This piece joins a servo motor, a strain wave reducer and the cast second arm of a robot on one vertical axis, 600 a year, and passes 127 N m of peak torque and about 130 N m of tilting. Taking the reducer's face as zero, the motor's face lies 30 mm above (pilot 50 mm, four M4 screws on 70 mm at 45°) and the casting's seat 21 mm above, a 113 mm square pocket with R12 corners, a 108 mm bore and M8 threads at ±45 mm both ways; the reducer has a 67 x 10 mm pilot, a 2 mm O-ring and eight M6 threads on 96 mm from 0°. Sheet-metal feet stand on the motor side, held by M4 screws at (±24, ±41) and (44, ±24) mm, with an M4 earth screw at (45, 11) seen from the reducer.

Motor and reducer must share one axis, so both pilots and the outer spigot are turned in one chucking from 6061-T6. The square and the holes are milled afterwards.

The spigot is 107.88 mm, 0.12 mm under the casting's bore, and 21 mm long. Above it a 9 mm thick, 112 mm square flange rests on the seat. Its four 9 mm holes sit 63.6 mm from the axis, so each M8 sees 127 / (4 x 0.0636) = 500 N from torque and 130 / (2 x 0.09) = 720 N from tilting.

Eight M6 screws pass down to the reducer. Their heads sink into 6.5 mm counterbores, because the sheet-metal feet lie over some of them. A step 72.2 mm wide and 1.5 mm deep at the reducer's face holds the O-ring. All M4 threads are 10 mm deep.

The model, in build123d:

```python
"""J2 motor flange, drawn upside down: z = 0 is the reducer's face, and the motor's face lies at z = -30."""

import math
from collections import namedtuple
from build123d import *

LEAD_IN = 0.5
PITCH = {2.5: 0.45, 3: 0.5, 4: 0.7, 5: 0.8, 6: 1, 8: 1.25, 10: 1.5}
CLEAR = {2.5: 2.9, 3: 3.4, 4: 4.5, 5: 5.5, 6: 6.6, 8: 9, 10: 11}
HEAD = {2.5: 4.5, 3: 5.5, 4: 7, 5: 8.5, 6: 10, 8: 13, 10: 16}
DRILL_POINT, DRILL_PAST = 140, 2.5      # degrees; pitches drilled beyond a blind thread
EASY = 0.12


def ring(diameter, count, first=0, centre=(0, 0)):
    """Evenly spaced places on a bolt circle."""
    turns = [math.radians(first + 360 * k / count) for k in range(count)]
    return [(centre[0] + diameter / 2 * math.cos(t), centre[1] + diameter / 2 * math.sin(t)) for t in turns]


def paired(*places):
    """Each place and its mirror image across the centre line."""
    return [(x, side * y) for x, y in places for side in (1, -1)]


MODULE_SEAT_D = 108
J2_EARTH = (45, 11)
Servo = namedtuple("Servo", "frame pilot circle screw flange stator brake encoder shaft reach key end_screw")
SERVO_400 = Servo(60, 50, 70, 4, 9, 77, 0, 22, 14, 30, 5, 3)
Reducer = namedtuple("Reducer", "ratio pilot pilot_h flange flange_h circle holes body height cup output out_circle out_screw out_tap dowel_r motor_z washer")
SIZE_25 = Reducer(50, 67, 10, 107, 10, 96, 8, 86, 36, 61, 73, 42, 8, 13, 31, -30, 22)
J2_MOUNT_Z = 255
J2_SEAT_Z = 276
GROOVE_W = 2.6
GROOVE_H = 1.5
J2_MODULE_SCREWS, J2_CHASSIS_SCREWS, J2_MODULE_CBORE = ring(SIZE_25.circle, SIZE_25.holes), paired((45, 45), (-45, 45)), 6.5
J2_FLANGE_W = 112
J2_FLANGE_R = 12
J2_FLANGE_H, J2_SPIGOT_H, MOTOR_TAP = -SIZE_25.motor_z, J2_SEAT_Z - J2_MOUNT_Z, 10
LEG_SCREWS = paired((-24, 41), (24, 41))
BRACE_FOOT_SCREWS = paired((44, 24))
FLIP = Rot(180, 0, 0)


def on(places, z=0, below=False):
    """Places on a face that looks up, or down."""
    return Locations(*[Pos(x, y, z) * (FLIP if below else Rot()) for x, y in places])


def spun(points):
    """A body of revolution from its half section (radius, z)."""
    with BuildPart() as body:
        with BuildSketch(Plane.XZ):
            Polygon(*points, align=None)
        revolve(axis=Axis.Z)
    return body.part


def steps(z, *lands, inside=False, edge=LEAD_IN):
    """A turned outline from z upward through lands (diameter, length), with a chamfer on each edge that stands out."""
    points, out = [], -1 if inside else 1
    for k, (d, length) in enumerate(lands):
        r, c = d / 2, min(edge, length / 4)
        starts = k == 0 or out * (d - lands[k - 1][0]) > 3 * c
        ends = k == len(lands) - 1 or out * (d - lands[k + 1][0]) > 3 * c
        points += [(r - out * c, z), (r, z + c)] if starts else [(r, z)]
        z += length
        points += [(r, z - c), (r - out * c, z)] if ends else [(r, z)]
    return points


def turn(outer, bore=None):
    """Revolves an outline and its bore into the piece being built."""
    add(spun(outer + (bore[::-1] if bore else [(0, outer[-1][1]), (0, outer[0][1])])))


def point_of(d):
    return d / 2 / math.tan(math.radians(DRILL_POINT / 2))


def tap(d, depth):
    """A blind tapped hole at each current place."""
    core, drilled = (d - PITCH[d]) / 2, depth + DRILL_PAST * PITCH[d]
    add(spun([(0, 0), (d / 2, 0), (d / 2, -depth), (core, -depth), (core, -drilled), (0, -drilled - point_of(2 * core))]), mode=Mode.SUBTRACT)


def sink(d, depth, edge=0):
    """A flat-bottomed hole at each current place; a seat has a lead-in."""
    mouth = [(d / 2 + edge, 0), (d / 2, -edge)] if edge else [(d / 2, 0)]
    add(spun([(0, 0), *mouth, (d / 2, -depth), (0, -depth)]), mode=Mode.SUBTRACT)


def window(size, radius, plane, depth, mode=Mode.SUBTRACT):
    """A round-cornered opening from a plane inward."""
    with BuildSketch(plane, mode=Mode.PRIVATE) as opening:
        RectangleRounded(*size, radius)
    extrude(opening.sketch, -depth, mode=mode)


def motor_holes(servo):
    return ring(servo.circle, 4, 45)


def module_bore(reducer, servo):
    """From the motor's face to the reducer's: motor pilot, reducer pilot, O-ring step."""
    return steps(reducer.motor_z, (servo.pilot, -reducer.motor_z - reducer.pilot_h - 1), (reducer.pilot, reducer.pilot_h + 1 - GROOVE_H),
                 (reducer.pilot + 2 * GROOVE_W, GROOVE_H), inside=True, edge=0.3)


J2_FLANGE_BORE = module_bore(SIZE_25, SERVO_400)
J2_FLANGE_TURNED_D = 150
J2_FLANGE_OUTER = steps(-J2_FLANGE_H, (J2_FLANGE_TURNED_D, J2_FLANGE_H - J2_SPIGOT_H), (MODULE_SEAT_D - EASY, J2_SPIGOT_H))

with BuildPart() as part:
    turn(J2_FLANGE_OUTER, J2_FLANGE_BORE)
    window((J2_FLANGE_W, J2_FLANGE_W), J2_FLANGE_R, Plane.XY, J2_FLANGE_H, Mode.INTERSECT)
    with on(J2_MODULE_SCREWS, -J2_FLANGE_H, below=True):
        CounterBoreHole(CLEAR[6] / 2, HEAD[6] / 2 + 0.5, J2_MODULE_CBORE, J2_FLANGE_H)
    with on(J2_CHASSIS_SCREWS, -J2_FLANGE_H, below=True):
        sink(CLEAR[8], J2_FLANGE_H - J2_SPIGOT_H)
    with on(motor_holes(SERVO_400) + LEG_SCREWS + BRACE_FOOT_SCREWS + [J2_EARTH], -J2_FLANGE_H, below=True):
        tap(4, MOTOR_TAP)

result = part.part
```
